This part carries the whole gripper on the wrist's roll servo. Origin: the face of the roll horn, on its axis; x forward, y sideways, z up. The horn is 20 in diameter with four M3 threads on a 14 circle.

The gripper's servo stands upright with its output axis at x = 15.5, y = -10. Its body fills x 5.5 to 25.5, y -20 to 20.5, and goes down to z = -18. Its mounting tabs rest at z = 8.5, with the holes to use at x = 10.5, y = -23.75 and 24.25. Its lead leaves at y = -20, about 4 above the bottom.

The jaws' guide has a flat back at x = 27 and is held by 2.2 mm screws at (y ±24, z 4.5) and (y ±12, z -21.5). The roll servo peaks at 1.0 N m, and the jaws may hold 100 g at x = 89. Two a year.

The servo has to go in before the guide, so I leave the front open: it slides in from there, and the guide then closes the box. Its tabs rest on a shelf 8 thick, which gives their two screws plenty to bite in.

A wall 5.3 thick lies between the horn and the servo's pocket. Four M3 screws pass through it into the horn from inside the pocket, so they go in first. At 1.0 N m each sees about 1,000 / (4 × 7) = 36 N. A collar 1.5 deep fits over the horn and centres the hand, which leaves the screws only to clamp and drive.

The guide's upper screws enter the shelf and the lower ones a floor 6.5 thick under the servo. That spreads them 26 in height against the tilt from the fingers. A window in one side passes the lead. It is printed in PETG at half infill, which suits a part that is mostly screw holes.

CAD program (build123d, mm):

```python
"""Hand cradle."""

from build123d import *

M3_CLEAR = 3.4
PILOT_22 = 1.7
PILOT_29 = 2.3
SLIP = 0.2
LEAD_IN = 0.4
HORN_D, HORN_PCD = 20, 14  # the horns are under 3 thick, so their M3 screws take about 2.5 of thread
STD_HEAD = 10
STD_TAIL = 30.5
STD_W = 20
STD_BASE = -44.5
STD_TAB = -18
STD_TAB_T = 2.5
STD_HOLES = (-13.75, 34.25)
GRIP_AT = (15.5, -10, 26.5)
GUIDE_BACK = 27
GUIDE_FLOOR = 29.3
UP = (0, 0, 1)
REAR = (1, 0, 0)
BOTH = (-1, 1)


def seat(x, y, z, way=UP):
    """A place whose z axis points the given way: where a screw's head bears."""
    return Plane((x, y, z), z_dir=way).location


CENTRE = [Location()]
GRIP_SERVO = Pos(*GRIP_AT) * Rot(0, 0, 90)
HORN_HOLES = [Rot(0, 0, 45 + 90 * k) * Pos(HORN_PCD / 2, 0, 0) for k in range(4)]
TAB_SCREWS = [seat(x, y, STD_TAB + STD_TAB_T) for y in (5, -5) for x in STD_HOLES]
HAND_SCREWS = [seat(3.4, 0, 0, REAR) * h for h in HORN_HOLES]
GUIDE_SCREWS = [seat(GUIDE_FLOOR, y * s, z, REAR) for y, z in ((24, 4.5), (12, -21.5)) for s in BOTH]
CUT = Mode.SUBTRACT


def block(x0, x1, y0, y1, z0, z1, mode=Mode.ADD, at=CENTRE):
    with Locations(*[a * Pos((x0 + x1) / 2, (y0 + y1) / 2, (z0 + z1) / 2) for a in at]):
        Box(abs(x1 - x0), abs(y1 - y0), abs(z1 - z0), mode=mode)


def boss(at, d, z0, z1, mode=Mode.ADD):
    """A cylinder from z0 to z1 on the axis of each place."""
    with Locations(*[a * Pos(0, 0, (z0 + z1) / 2) for a in at]):
        Cylinder(d / 2, abs(z1 - z0), mode=mode)


def hole(at, d, z0, z1):
    boss(at, d, z0, z1, CUT)


def lead_in(at, d, z, way, size=LEAD_IN):
    """A 45 degree chamfer on the mouth of a bore that opens toward +z (way 1) or -z (way -1)."""
    with Locations(*[a * seat(0, 0, z - way * size / 2, (0, 0, way)) for a in at]):
        Cone(d / 2, d / 2 + size, size, mode=CUT)


def pad(sketch, z0, z1, mode=Mode.ADD, plane=Plane.XY):
    """Extrudes a sketch between two heights above a plane."""
    extrude(plane.offset(z0) * sketch, amount=z1 - z0, dir=plane.z_dir, mode=mode)


def outline(*corners, radius=0):
    with BuildSketch() as s:
        Polygon(*corners, align=None)
        if radius:
            fillet(s.vertices(), radius)
    return s.sketch


def rounded(x0, x1, y0, y1, radius):
    return outline((x0, y0), (x1, y0), (x1, y1), (x0, y1), radius=radius)


top, floor = GRIP_AT[2] + STD_TAB, GRIP_AT[2] + STD_BASE - SLIP
wall = GRIP_AT[0] - STD_W / 2 - SLIP
with BuildPart() as p:
    boss([seat(0, 0, 0, REAR)], 24, -1.5, 2.4)
    hole([seat(0, 0, 0, REAR)], HORN_D + SLIP, -1.5, 0)
    lead_in([seat(0, 0, 0, REAR)], HORN_D + SLIP, -1.5, -1)
    block(2.4, wall, -22, 22, floor, top)
    pad(rounded(2.4, GUIDE_BACK, -27.5, 28, 1.5), 0.5, top)
    block(2.4, GUIDE_BACK, -22, 22, floor - 6.5, floor)
    # Side window with round corners, for the servo's lead
    block(wall, GUIDE_BACK, -22, -20, floor, 0.5)
    pad(rounded(wall + 1.5, GUIDE_BACK + 5, floor, 0.5, 3), 20, 22, CUT, Plane.XZ)
    block(-STD_HEAD - SLIP, STD_TAIL + SLIP, -STD_W, STD_W / 2 + SLIP, STD_BASE - SLIP, 0, CUT, [GRIP_SERVO])
    hole(HAND_SCREWS, M3_CLEAR, -4, 0)
    hole(HAND_SCREWS, 6.1, 0, 3)
    hole([GRIP_SERVO * s for s in TAB_SCREWS[:2]], PILOT_29, -11, 0)
    hole(GUIDE_SCREWS, PILOT_22, -10.5, 0)

result = p.part
```
